In a vacuum lifter's reversing valve, a flat vane turns 90 degrees to grip or release a panel. This piece carries the vane and links it to a rotary solenoid. Heights are from the chamber's mid-plane.

- Chamber: 74 bore, 52 high.
- Two plain bushes, 12 bore, reach from 26 to 34 above and below. The lower one is closed at 34.
- Vane: 4 thick, with two M4 x 10 screws at ±14. It must lie exactly on the turning axis.
- Solenoid: a tang 3.9 thick and 6.8 wide, from 37.5 to 43.5 above, square to the vane.
- Torque 0.6 Nm; pressure across the vane 0.15 bar.
- The air is damp and dusty, without oil.
- 120 a year.

With only 0.6 Nm to turn it, the vane must move freely and never rust in. I choose 303 stainless, which also cuts well, and start from 16 mm bright bar.

The middle keeps the full 16 and is 51.8 long, so its shoulders locate the spindle between the bushes with 0.1 at each end. The journals are 11.94 in 12 mm bushes and are turned in a collet. The lower one ends at 33, clear of the closed bottom.

A milled flat lies 2 beyond the axis, so a 4 mm vane sits centred and the air pressure on its two halves balances. Six millimetres of metal remain behind it, enough for the M4 threads.

The upper journal runs on to 43 and ends in a slot 4 wide and 6 deep. The solenoid's tang drops into it and needs no coupling.

CAD program (CadQuery, mm):

```python
"""Valve spindle."""

import cadquery as cq

VALVE_H = 34
VALVE_SPIGOT = 8
ROOM_H = VALVE_H - VALVE_SPIGOT
VANE_H = ROOM_H - 0.1
VANE_T = 4
VANE_SCREWS = (-14, 14)
SPINDLE_TOP, SPINDLE_FLAT, TANG_W, TANG_DEPTH = 43, 2 * ROOM_H, 4, 6
SPINDLE = [(0, -33), (5.5, -33), (5.97, -32.5), (5.97, -VANE_H), (8, -VANE_H), (8, VANE_H), (5.97, VANE_H), (5.97, SPINDLE_TOP - 0.5), (5.5, SPINDLE_TOP), (0, SPINDLE_TOP)]

spindle = cq.Workplane("XZ").polyline(SPINDLE).close().revolve(360, (0, 0, 0), (0, 1, 0))

flat = (
    cq.Workplane("XY", origin=(0, -VANE_T / 2, 0))
    .box(20, 10 + VANE_T / 2, SPINDLE_FLAT, centered=(True, False, True))
)
tang_slot = (
    cq.Workplane("XY", origin=(0, 0, SPINDLE_TOP - TANG_DEPTH))
    .box(TANG_W, 20, TANG_DEPTH, centered=(True, True, False))
)
screw_holes = (
    cq.Workplane("XZ")
    .pushPoints([(0, z) for z in VANE_SCREWS])
    .circle(4 / 2)
    .extrude(10)
)

result = spindle.cut(flat).cut(tang_slot).cut(screw_holes)
```
